Swings the thumb of a robot hand and must hold it when the current is cut.
- Wheel: bronze, 38 teeth, module 0.5, axes 12.5 mm apart. The ratio wanted is 38:1.
- Positions along the worm, from the housing's far wall toward the motor: wheel centre 8 mm; thrust ball bearing (3 × 8 × 3.5) from 13.5 to 17 mm; gearmotor nose beyond a 0.3 mm shim, with a 3.04 mm bore. The shim is picked for each drive, from 0.1 to 0.5 mm, to leave 0.04 mm of end play.
- Behind the far wall: a bush of 3.02 mm bore and 3 mm length, which may stand 0.25 mm proud of the wall. A flat hardened pad lies 3.1 mm behind the wall and takes thrust.
- The gearmotor drives by a flat tang just under 1 mm thick. It stands 2.3 mm out, toward the worm, from a face 4.1 mm inside the nose.
- Way in: an 8.1 mm bore from the motor's end.
- Loads: up to 72 N mm, and 115 N of thrust either way; up to 583 rpm unloaded.
- 600 a year, greased, indoors.

With 12.5 mm between axes and a 19 mm wheel, the worm's pitch diameter is 6 mm. 38:1 on 38 teeth means a single start, which gives a lead angle of atan(0.5/6) = 4.8°. That is shallow enough to lock when greased, though with little to spare, so its holding has to be tested.

It is turned from 16MnCr5 in one piece with its shaft, case-hardened, and ground on the journals. A hard, polished thread spares the bronze wheel.

The thread is 5 mm long, a little over three pitches, and 6.8 mm across, so it passes the 8.1 mm bore. A 6.8 mm collar bears on the ball bearing. At the far end, a dome of 20 mm radius meets the pad. The shoulder there stands 0.5 mm off the wall, so a bush standing proud takes no thrust. A 1 mm slot, 2.4 mm deep, receives the tang and leaves it free endways, so the gearhead's output feels torque only. The gearhead's nose does carry load: the near journal's side load and, through ball bearing and shim, up to 115 N of thrust. The gearmotor must be chosen for that.

The part in build123d (millimetres):

```python
"""Worm. Right-handed, with a groove facing the wheel at its middle.

X = 0 is the housing's far wall. The motor lies toward -X, and the wheel toward +Y.
"""

import cmath
import math
from typing import NamedTuple
from build123d import *

def xz(point):
    return point.real, point.imag


LEAD_IN = 0.3
SHAFT_D = 2.99
JOURNAL_D = 3
TANG_T = 1
TANG_L = 2.4
FAR_SEAT = 4.6
THRUST_PAD_T = 1.5
DOME_R = 20
END_PLAY = 0.04
SHOULDER_GAP = 0.5  # the far journal's shoulder stands clear of the longest ISO 3547 bush, so that the dome alone takes the thrust
THRUST_W = 3.5
THRUST_COLLAR_D, THRUST_COLLAR_T, RECESS = 6.8, 1, 0.1
SHIM_T = 0.3
NOSE_L = 3.4
NOSE_JOURNAL = 4
ENCODER_L = 2


class DriveLine(NamedTuple):
    """The window that a screw or worm spans, and its gearmotor's diameter, gearhead and motor."""
    window: float
    motor_d: float
    gearhead_l: float
    motor_l: float

    @property
    def collar(self):
        """From the window's far end to the thrust bearing."""
        return self.window + RECESS + THRUST_COLLAR_T

    @property
    def length(self):
        """To the end of the housing, against which the gearmotor is screwed tight."""
        return self.collar + THRUST_W + SHIM_T + NOSE_L

    @property
    def rear(self):
        """To the back of the encoder."""
        return self.length + self.gearhead_l + self.motor_l + ENCODER_L


WORM_LINE = DriveLine(12.4, 10, 10, 25)
MODULE = 0.5
WORM_D = 6
WORM_TIP_D = 6.8
WORM_NECK_D = 4.2
WORM_L = 5
BACKLASH = 0.02
WHEEL_ROOM = 16
WORM_LEAD = math.pi * MODULE


def contour(*nodes):
    """A face whose edge runs anticlockwise through corners (x, y) and round circles (x, y, r); a negative r is a hollow."""
    nodes = [(complex(n[0], n[1]), n[2] if len(n) > 2 else 0) for n in nodes]
    runs, edges = [], []
    for (p, r), (q, s) in zip(nodes, nodes[1:] + nodes[:1]):
        out = -1j * cmath.rect(1, cmath.phase(q - p) - math.asin((s - r) / abs(q - p)))
        runs.append((p + r * out, q + s * out, 1j * out))
    for (a, b, way), (c, _, _) in zip(runs, runs[1:] + runs[:1]):
        edges.append(Edge.make_line(xz(a), xz(b)))
        if abs(c - b) > 1e-6:
            edges.append(Edge.make_tangent_arc(xz(b), xz(way), xz(c)))
    return Face(Wire(edges))


def turned(profile, axis="Z"):
    """A turned body from its corners (radius, height)."""
    points = [(r, 0, h) if axis == "Z" else (h, 0, r) for r, h in profile]
    return Solid.revolve(Face(Wire.make_polygon(points)), 360, getattr(Axis, axis))


DOME_X = FAR_SEAT - THRUST_PAD_T - END_PLAY


def shaft_profile(line, middle):
    """Along X: the near journal, the collar, the corners of the middle, and the far journal with stock for its dome."""
    r, end, tip = JOURNAL_D / 2, -line.collar - THRUST_W - NOSE_JOURNAL, DOME_X + 0.06
    return [(0, end), (r - 0.2, end), (r, end + 0.2), (r, -line.collar), (THRUST_COLLAR_D / 2, -line.collar),
            (THRUST_COLLAR_D / 2, THRUST_COLLAR_T - line.collar), *middle, (SHAFT_D / 2, -SHOULDER_GAP), (SHAFT_D / 2, tip - LEAD_IN),
            (SHAFT_D / 2 - LEAD_IN, tip), (0, tip)]


def drive_shaft(profile):
    """Domed at its far end, and slotted for the gearmotor's tang."""
    with BuildPart() as shaft:
        add(turned(profile, "X"))
        with Locations((DOME_X - DOME_R, 0, 0)):
            Sphere(DOME_R, rotation=(0, 0, 90), mode=Mode.INTERSECT)
        with Locations((profile[0][1], 0, 0)):
            Box(2 * TANG_L, TANG_T, 2 * JOURNAL_D, mode=Mode.SUBTRACT)
    return shaft.part


WORM_ROOT_D, WORM_MIDDLE = WORM_D - 2.5 * MODULE, -WHEEL_ROOM / 2
WORM_PROFILE = shaft_profile(WORM_LINE, [(WORM_NECK_D / 2, THRUST_COLLAR_T - WORM_LINE.collar), (WORM_NECK_D / 2, WORM_MIDDLE - WORM_L / 2),
                                         (WORM_TIP_D / 2, WORM_MIDDLE - WORM_L / 2), (WORM_TIP_D / 2, WORM_MIDDLE + WORM_L / 2),
                                         (WORM_NECK_D / 2, WORM_MIDDLE + WORM_L / 2), (WORM_NECK_D / 2, -SHOULDER_GAP)])
FLANK = math.tan(math.radians(20))
WORM_GROOVE_FLOOR = WORM_LEAD / 2 + BACKLASH - (WORM_D - WORM_ROOT_D) * FLANK

start, rise = WORM_MIDDLE - 2 * WORM_LEAD, WORM_TIP_D / 2 + 0.1 - WORM_ROOT_D / 2
with BuildPart() as groove:
    with BuildLine() as path:
        Helix(WORM_LEAD, WORM_LEAD, WORM_D / 2)
    with BuildSketch(Plane.XZ):
        half = WORM_GROOVE_FLOOR / 2
        add(contour((WORM_ROOT_D / 2, -half), (WORM_ROOT_D / 2 + rise, -half - rise * FLANK), (WORM_ROOT_D / 2 + rise, half + rise * FLANK),
                    (WORM_ROOT_D / 2, half)))
    sweep(path=path.line, is_frenet=True)
with BuildPart() as worm:
    add(drive_shaft(WORM_PROFILE))
    for k in range(4):
        add(Plane((start + k * WORM_LEAD, 0, 0), (0, 1, 0), (1, 0, 0)) * groove.part, mode=Mode.SUBTRACT)

result = worm.part
```
